- The hinge pin on which a mower's front lift swings, through 34 degrees, many times an hour.
- It stands between two fixed lugs, whose inner faces are 418.5 mm apart. Each lug is 6 mm thick and has a reamed hole for a shoulder screw: shoulder 12 mm thick and 20 long, thread M10 × 16.
- The lift turns on it in two PTFE-lined bushes at the ends, bore 20 mm, each 16.5 mm long. Over their flanges they measure 417 mm.
- Load: about 3 kN at each end when the head strikes a stump.
- Wet grass, mud and rain; nobody greases it.
- The lift must come off by drawing the two screws.
- 150 a year.

Lined bushes without grease need a smooth, hard partner that doesn't rust. The shaft is C45 bar, induction hardened, hard chromed and ground to 19.96 mm over the chrome. Without its 1.5 mm flange each bush bears on 15 mm of the shaft, and sees 3,000 / (20 × 15) = 10 MPa.

Its length is 418 mm. That leaves the lift 1 mm of end play over the bush flanges, and 0.5 mm between the lugs to drop the set in.

Threads alone shouldn't carry the load. Each end is therefore bored 12 mm wide and 15 deep before the M10 thread begins, and the screw's shoulder enters by about 14 mm. The shoulder takes the load in shear: 3,000 N on 113 mm² is 27 MPa. Small chamfers at the ends lead the shaft into the bushes and the screws into the bores.

CAD program (CadQuery, mm):

```python
"""Pivot shaft."""

import math
import cadquery as cq

PITCH = {4: 0.7, 5: 0.8, 6: 1, 8: 1.25, 10: 1.5, 12: 1.75, 16: 2}
ROCK_L = 414
BUSH_FLANGE = 1.5
PIVOT_D = 19.96
PIVOT_L = ROCK_L + 2 * BUSH_FLANGE + 1
PIVOT_BORE_L = 15
SHOULDER_SCREW_D = 12  # shoulder diameter, h8
SHOULDER_SCREW_B = 16  # thread length below the shoulder, neck included


def drill_point(d):
    return d / 2 / math.tan(math.radians(59))


def tapped(d, depth):
    """The room of a blind tapped hole with its pilot and lead-in, from z = 0 down."""
    core, bottom = (d - PITCH[d]) / 2, depth + 3 * PITCH[d]
    section = [(0, 0), (d / 2 + 0.5, 0), (d / 2, -0.5), (d / 2, -depth), (core, -depth), (core, -bottom), (0, -bottom - drill_point(2 * core))]
    return cq.Workplane("XZ").polyline(section).close().revolve(360, (0, 0), (0, 1))


def tapped_bar(d, length, thread, depth):
    bar = cq.Workplane("XY").cylinder(length, d / 2).faces("<Z or >Z").edges().chamfer(1)
    room = tapped(thread, depth).translate((0, 0, length / 2))
    return bar.cut(room).cut(room.mirror("XY"))


shaft = tapped_bar(PIVOT_D, PIVOT_L, 10, PIVOT_BORE_L + SHOULDER_SCREW_B + 2)
bore = cq.Workplane("XY", origin=(0, 0, PIVOT_L / 2)).circle(SHOULDER_SCREW_D / 2).extrude(-PIVOT_BORE_L)
shaft = shaft.cut(bore).cut(bore.mirror("XY"))
shaft = shaft.faces("<Z or >Z").edges(cq.selectors.RadiusNthSelector(0)).chamfer(0.5)

result = shaft
```
